- Air inlets for the two rotors on one side of a small quadcopter. 20,000 a year, two to a drone.
- Datum: midway between the two rotor axes, which stand at y ±45; x outboard; z = 0 floor. All in mm.
- Propellers 76.2 across; their tips sweep z 19.5 to 22.2.
- The guard, a separate outer skin, lies under and round it. Its rim ends at z 29.1, with an inner step of radius 46.7, 1 deep. At the bottom it has a seat of radius 40.5 from z 20 to 21. The two are joined for good.
- Inboard, the drone's belly stands at x -43. The underside of its flange is at z 32.8 and reaches out to x -36.8.
- The drone bumps into walls and lands hard. The blades must stay clear.
- Every gram counts: the aircraft may weigh 250 g.

The inlet needs a smooth flare, little mass and a fixed distance from the blades. PA6, moulded with walls of about 1 mm, is tough enough for knocks.

The throat's radius is 39.5 mm, 1.4 mm outside the tips. From there the wall flares to 47.4 mm at z 30.2, under a rim of 48.75 mm radius. Two such rims, 90 mm apart, overlap, so both inlets are one moulding, with the notch between them rounded to 2.5 mm.

Together with the guard it forms a hollow ring, stiffer than either skin alone. Two shear joints close it: a tongue under the rim and the throat's foot, each 0.2 mm larger in radius than its seat, so that the plastic melts there as they are welded.

The inboard side is a flat against the belly, leaning 3 degrees so that the mould's halves can shut there. Two ribs rise from the flare to the belly's flange and keep that edge from lifting. A squeeze test must still show when the tips touch.

The part in build123d (millimetres):

```python
"""Duct."""

import functools
import math
from build123d import *

ROTOR_X, ROTOR_Y = 60, 45
DRAFT, SHUT_DRAFT = 1, 3  # the second for edges past which the mould's halves slide shut
WALL = 1.2
DECK = 34  # underside of the frame
KEEL = 21  # underside of the belly
RING_R = 48.75
THROAT_R = 39.5
RING_TOP = 30.2
RING_SEAM = 29.1
RING_WALL = 1
INLET = [(THROAT_R, 20), (39.8, 23.4), (41.3, 26.9), (44, 29.3), (47.4, RING_TOP + 0.1)]  # r, z of the flare
INLET_BACK = [(THROAT_R + RING_WALL, 20), (40.8, 23.2), (42.2, 26.3), (44.4, 28.3), (46.6, RING_SEAM)]
CUSP_R = 2.5
WELD_R, WELD_DEPTH, WELD_TONGUE, WELD_BITE = 46.7, 1, 0.8, 0.2  # shear joints under the rim and at the throat's foot, and their interference as moulded
BELLY_HALF = 17
GUSSET_Y, GUSSET_X, GUSSET_T = 28.7, 23, 1.2


def outline(points, plane=Plane.XY):
    """A face through the points, looking along the plane's normal."""
    turn = sum(a[0] * b[1] - a[1] * b[0] for a, b in zip(points, [*points[1:], points[0]]))
    return plane * Face(Wire.make_polygon(points if turn > 0 else points[::-1]))


def level(z):
    return Plane.XY.offset(z)


def inset(points, by):
    """An open line of points, moved to its right by a wall."""
    ways = [(Vector(*b) - Vector(*a)).normalized() for a, b in zip(points, points[1:])]
    normals = [Vector(w.Y, -w.X) for w in ways]
    moved = [Vector(*p) + (m + n) * (by / (1 + m.dot(n))) for p, m, n in zip(points, [normals[0], *normals], [*normals, normals[-1]])]
    return [(p.X, p.Y) for p in moved]


def shrunk(points, by):
    """A closed outline, moved inward by a wall."""
    turn = sum(a[0] * b[1] - a[1] * b[0] for a, b in zip(points, [*points[1:], points[0]]))
    return inset([points[-1], *points, points[0]], -by if turn > 0 else by)[1:-1]


def stack(rows, mode=Mode.ADD, plane=Plane.XY):
    """A solid with flat sides through rows of (outline, height)."""
    rings = [[plane.from_local_coords((*at, z)) for at in points] for points, z in rows]
    sides = [[a[k - 1], a[k], b[k], b[k - 1]] for a, b in zip(rings, rings[1:]) for k in range(len(a))]
    add(Solid(Shell([Face(Wire.make_polygon(corners)) for corners in (rings[0], *sides, rings[-1])])).fix(), mode=mode)


def prism(points, z0, z1, draft=DRAFT, mode=Mode.ADD):
    """An outline at z0, drawn to z1 with draft."""
    if isinstance(points, list):
        return stack([(points, z0), (shrunk(points, abs(z1 - z0) * math.tan(math.radians(draft))), z1)], mode)
    for face in (level(z0) * points).faces():
        add(Solid.extrude_taper(face if z1 > z0 else -face, (0, 0, z1 - z0), draft) if draft else Solid.extrude(face, (0, 0, z1 - z0)), mode=mode)


def pad(x0, x1, y0, y1, z0, z1, draft=DRAFT, mode=Mode.ADD, sides=(1,)):
    """A rectangle at z0, drawn to z1 with draft."""
    for side in sides:
        prism([(side * x0, y0), (side * x1, y0), (side * x1, y1), (side * x0, y1)], z0, z1, draft, mode)


def post(spots, d, z0, z1, draft=DRAFT, mode=Mode.ADD):
    """Round posts or cores of diameter d at z1, growing with draft toward their root at z0."""
    high = abs(z1 - z0)
    feet = [Plane((x, y, z0), z_dir=(0, 0, z1 - z0)) for x, y, *_ in spots]
    add([Solid.make_cone(d / 2 + high * math.tan(math.radians(draft)), d / 2, high, foot) if draft else Solid.make_cylinder(d / 2, high, foot) for foot in feet], mode=mode)


def lathe(points):
    """An outline of r, z revolved about z."""
    return Solid.revolve(outline(points, Plane.XZ), 360, Axis.Z)


def bore(spots, d, z0, z1):
    post(spots, d, z0, z1, 0, Mode.SUBTRACT)


RINGS = [(0, ROTOR_Y), (0, -ROTOR_Y)]
INBOARD = BELLY_HALF - ROTOR_X
FLAT = Plane(origin=(INBOARD - 0.15, 0, KEEL), z_dir=(1, 0, -math.tan(math.radians(SHUT_DRAFT))))  # where the rings lie on the belly
FLAT_BACK = INBOARD + RING_WALL + 0.2  # the inside of the guard's wall along the belly, at the seam; the tongue ends 0.1 short of it


def turned(curve, above=0, below=0):
    """The solid of revolution inside a curve of r, z, run on straight above and below it."""
    (r0, z0), (r1, z1) = curve[0], curve[-1]
    with BuildPart() as p:
        with BuildSketch(Plane.XZ):
            with BuildLine():
                Spline(*curve)
                Polyline(*dict.fromkeys([(r1, z1), (r1, z1 + above), (0, z1 + above), (0, z0 - below), (r0, z0 - below), (r0, z0)]))
            make_face()
        revolve(axis=Axis.Z)
    return p.part


def on_rings(shape):
    return [Pos(*at) * Rot(0, 0, 200) * shape for at in RINGS]


@functools.cache
def make_duct():
    """The two flared inlets of one side; the origin lies between their centres. The tongue and the throat's foot shear into the guard as they are welded."""
    low, bite = RING_SEAM - WELD_DEPTH, WELD_R + WELD_BITE
    foot, step = INLET_BACK[0][1], INLET_BACK[0][0] + WELD_BITE
    with BuildPart() as tongue:
        add(on_rings(lathe([(0, low), (WELD_R - 0.1, low), (bite, low + 0.3), (bite, RING_SEAM), (0, RING_SEAM)])))
        bore(RINGS, 2 * (WELD_R - WELD_TONGUE), low, RING_SEAM)
        split(bisect_by=Plane.YZ.offset(FLAT_BACK + 0.1), keep=Keep.TOP)
    with BuildPart() as p:
        with BuildSketch(level(RING_SEAM)) as rim:
            with Locations(*RINGS):
                Circle(RING_R)
            fillet(rim.vertices().filter_by_position(Axis.Y, -1, 1), CUSP_R)
        extrude(amount=RING_TOP - RING_SEAM)
        fillet(p.edges().group_by(Axis.Z)[-1], 0.7)
        add([*on_rings(turned(INLET_BACK)), tongue.part])
        add(on_rings(lathe([(0, foot), (step - 0.3, foot), (step, foot + 0.3), (step, foot + 4), (0, foot + 4)])))
        add(on_rings(turned(INLET, 5, 5)), mode=Mode.SUBTRACT)
        add(gussets())
        split(bisect_by=FLAT, keep=Keep.TOP)
    return p.part


def gussets():
    """Ribs from the flare up to the belly's flange."""
    with BuildPart() as p:
        for y in (GUSSET_Y, -GUSSET_Y):
            pad(INBOARD - 1, GUSSET_X - ROTOR_X + 0.1, y - GUSSET_T / 2 - 0.1, y + GUSSET_T / 2 + 0.1, 22, DECK - WALL, 0.5)
        add(on_rings(turned([((a + c) / 2, (b + d) / 2) for (a, b), (c, d) in zip(INLET, INLET_BACK)], 5)), mode=Mode.INTERSECT)
    return p.part


result = make_duct()
```
